Fingers must be kept out of the gear drive on the end plate of a boom. Measure from the roll axis. The plate is 25 thick, with edges 185 above, 185 below and 255 to the pinion's side. M6 threads lie in the middle of these edges: at 180 toward the pinion and 100 away from it, top and bottom, and 120 above and below the axis in the side edge. The fourth edge, 170 from the axis, has none. In front of the plate turn a gear ring of Ø328, a pinion of Ø76 centred 194 out, and a flange of Ø296 with stop tabs that reach a radius of 182.5 and 60 forward. Beyond them a yoke of welded plates, open between them, sweeps Ø284. The yoke is already mounted when the guard goes on. 20 a year, in grinding dust.

With the yoke in place, a closed cover cannot be fitted in one piece. The guard is therefore a C that slides on from the pinion's side. Its front has a round opening of Ø306, 11 mm clear of the turning yoke's plates and 8 mm clear of the screw heads on its flange, which sweep Ø290 within the opening, with a mouth of the same width on the far side.

Laser-cut 2 mm DC01 with three folds does it without welding. The flanges are 90 deep: 25 lie on the plate's edges and take six screws, and the front stands 63 ahead of the plate, 3 beyond the flange's face. Because the flanges rest on the edges, the stop tabs pass them with 2.5 mm.

The front stands so close because the yoke is open between its plates. Behind flanges 110 deep, a finger would reach the meshing teeth there, through the round opening and 23 mm between front and flange. With 3 mm, the gap at the flange's rim is √(5² + 3²) = 5.8 mm.

The side away from the pinion stays open. The plain run of the ring can be touched there, and the stop tabs can crush a finger as they run in under the guard. A second cover of 2 mm DC01 must close this side before the drive runs; it is asked of the boom's designer, as a piece of its own. It slides on from there over the guard, and is held by the guard's two screws at 100. Its front lies on the guard's, 5 mm off the flange's face, and so needs a closer opening: half of a Ø300, which leaves √(2² + 5²) = 5.4 mm at the flange's rim. Its far wall stands 187 from the axis, clear of the tabs, with a 15 mm lip folded in toward the plate's edge. The model below is the guard alone.

The part in FreeCAD (millimetres):

```python
"""Roll guard. Slides on from the pinion's side, round the yoke.

The origin is on the roll axis, with +x toward the pinion; z = 0 is the front's outer face, and +z runs back to the plate.
"""

import FreeCAD as App
import Part
from FreeCAD import Vector
import math


def grid(xs, ys):
    return [(x, y) for x in xs for y in ys]


def both(size, middle=0):
    return (middle - size, middle + size)


CLEAR = {3: 3.2, 5: 5.5, 6: 6.6, 8: 9, 10: 11, 12: 13.5, 16: 17.5}  # ISO 273, medium, but fine for M3
nose_t = 25
nose_left = -170
nose_right = 255
nose_half = 185
roll_flange_d = 296
roll_guard_deep, guard_t = 90, 2  # the front stands 3 off the yoke's flange, to keep fingers from the teeth


def fold(start, end, height, t):
    """A flange bent up along the edge start-end of a sheet on z = 0, at an inner radius of one thickness; it lies to the right of that edge."""
    a, b = Vector(*start, 0), Vector(*end, 0)
    way = (b - a).normalize()
    out = way.cross(Vector(0, 0, 1))

    def at(u, z):
        return a + out * u + Vector(0, 0, z)

    def bend(r):
        c = r * math.sqrt(0.5)
        return Part.Arc(at(0, 2 * t - r), at(c, 2 * t - c), at(r, 2 * t)).toShape()

    section = Part.Wire([
        bend(2 * t),
        Part.makeLine(at(2 * t, 2 * t), at(2 * t, height)),
        Part.makeLine(at(2 * t, height), at(t, height)),
        Part.makeLine(at(t, height), at(t, 2 * t)),
        bend(t),
        Part.makeLine(at(0, t), at(0, 0)),
    ])
    return Part.Face(section).extrude(b - a)


screw_z = roll_guard_deep - nose_t / 2
roll_guard_screws = [(Vector(x, s * nose_half, screw_z), Vector(0, s, 0)) for x, s in grid((-100, 180), both(1))]
roll_guard_screws += [(Vector(nose_right, y, screw_z), Vector(1, 0, 0)) for y in both(120)]

left, right, half, slot = nose_left + 15, nose_right - guard_t, nose_half - guard_t, roll_flange_d + 10

outline = Part.makePolygon([
    Vector(0, -slot / 2, 0),
    Vector(left, -slot / 2, 0),
    Vector(left, -half, 0),
    Vector(right, -half, 0),
    Vector(right, half, 0),
    Vector(left, half, 0),
    Vector(left, slot / 2, 0),
    Vector(0, slot / 2, 0),
])
slot_end = Part.Arc(Vector(0, slot / 2, 0), Vector(slot / 2, 0, 0), Vector(0, -slot / 2, 0)).toShape()
sheet = Part.Face(Part.Wire(outline.Edges + [slot_end])).extrude(Vector(0, 0, guard_t))

guard = sheet.multiFuse([
    fold((left, -half), (right - 2, -half), roll_guard_deep, guard_t),
    fold((right, 2 - half), (right, half - 2), roll_guard_deep, guard_t),
    fold((right - 2, half), (left, half), roll_guard_deep, guard_t),
]).removeSplitter()

for point, direction in roll_guard_screws:
    guard = guard.cut(Part.makeCylinder(CLEAR[6] / 2, 4, point - direction, direction))

result = guard
Part.show(result)
```
